- Job: line up two butted tubes in the side bar of a truck ladder rack, and carry the shear between them. Other members take the bending.
- Datum: the butt face, with both tubes on one axis.
- Rear tube: 48 mm outside, 44.4 mm bore. The spigot stays in it for good. The tube has 10 mm holes above and below, 20 and 45 mm from the face.
- Front tube: 48 mm outside, 44.8 mm bore, pushed on by hand by the customer. Its bore may carry some powder coat.
- The tube ends must still meet face to face.
- Shear: about 1.2 kN.
- Needed: 10,000 a year.
- Outdoors, in rain and salt.

One end is permanent and the other must slide in by hand, so the two ends get different diameters. The piece is sawn from 44 × 3 tube in S355 and turned from its free end to 8 mm past the butt face.

The fixed end is 60 mm long, enough to pass both pairs of holes. Plug welds there leave the butt face clean. With 0.4 mm of play it lies nearly on centre.

The free end is 110 mm long and 43.4 mm in diameter. That leaves 1.4 mm of play for tube tolerance and coating. Its last 8 mm tapers to 41 mm as a lead-in.

Strength doesn't set the wall: 1.2 kN over 345 mm² is only 3.5 MPa on average. Turning does, since 3 mm of stock leaves 1.5 mm at the tip of the lead-in.

The model, in OpenSCAD:

```openscad
// Splice spigot.

$fn = 96;

SPLICE_SPIGOT_D = 44;
SPIGOT_WALL = 3;
SPIGOT_IN = 60;
SPIGOT_OUT = 110;
// the free end and its lead-in: 1.4 of play in the front tube's bore
NECK_D = 43.4;
LEAD_D = 41;
LEAD_L = 8;
d = SPLICE_SPIGOT_D;

bore = d / 2 - SPIGOT_WALL;

module spigot() {
    rotate([0, 90, 0])
        rotate_extrude()
            polygon([
                [bore, -SPIGOT_IN],
                [bore, SPIGOT_OUT],
                [LEAD_D / 2, SPIGOT_OUT],
                [NECK_D / 2, SPIGOT_OUT - LEAD_L],
                [NECK_D / 2, 0],
                [d / 2, -LEAD_L],
                [d / 2, -SPIGOT_IN],
            ]);
}

spigot();
```
